A deck that carries 1,000 kg stands on four screw jacks, and separate posts guide it sideways. Design the layer between one jack and the deck frame that lets the frame shift without bending the jack's spindle.

- Below: a steel flange 108 mm across with a 20 hole in its middle.
- Above: a faced steel pad 10 thick and about 96 wide.
- Four shoulder screws on an 88 circle stand in the flange. Their shoulders are 10 across and 12 long, and the pad's holes leave 1 mm of float around them.
- The frame must stay free to slide under the screw heads, with about 0.5 mm of play.
- Load: up to 9.6 kN on one jack, in a stop. All four together carry 10.4 kN, with 1.06 kN sideways in a stop.
- Indoors, no lubrication; 800 a year.

Friction decides the material. Steel on steel at about 0.2 would pass up to 2.1 kN sideways, more than a stop produces, so the spindles would take it all and the posts nothing. PTFE at about 0.05 passes only some 0.5 kN before it slides, and it needs no grease.

The screws settle the thickness. A 12 shoulder less the 10 pad leaves 2, so a 1.5 sheet gives the 0.5 of play under the heads.

The disc is as wide as the flange, 108, to spread the load: 9.6 kN comes to about 1.2 MPa, low enough for plain PTFE not to creep away. Four 10.4 holes fit closely round the shoulders, so the disc stays with the flange while the pad moves over it.

It is a flat shape with no tight sizes, so a simple knife die cuts it from sheet.

The part in build123d (millimetres):

```python
"""Slide disc. PTFE, between a jack's flange and its pad."""

from build123d import *

FLANGE_D = 108
FLANGE_PCD = 88
SLIDE_T = 1.5
SHOULDER_D = 10
LOW = (Align.CENTER, Align.CENTER, Align.MIN)
HIGH = (Align.CENTER, Align.CENTER, Align.MAX)


def circle(diameter, count, start=0):
    return [tuple(Vector(diameter / 2, 0).rotate(Axis.Z, start + 360 * k / count))[:2] for k in range(count)]


def level(points, z):
    return [(x, y, z) for x, y in points]


def holes(points, d, z=0, depth=None):
    """Holes down from height z, through unless a depth is given."""
    with Locations(*level(points, z)):
        Hole(d / 2) if depth is None else Cylinder(d / 2, depth, align=HIGH, mode=Mode.SUBTRACT)


FLANGE_HOLES = circle(FLANGE_PCD, 4, 45)

with BuildPart() as disc:
    Cylinder(FLANGE_D / 2, SLIDE_T, align=LOW)
    holes(FLANGE_HOLES, SHOULDER_D + 0.4)

result = disc.part
```
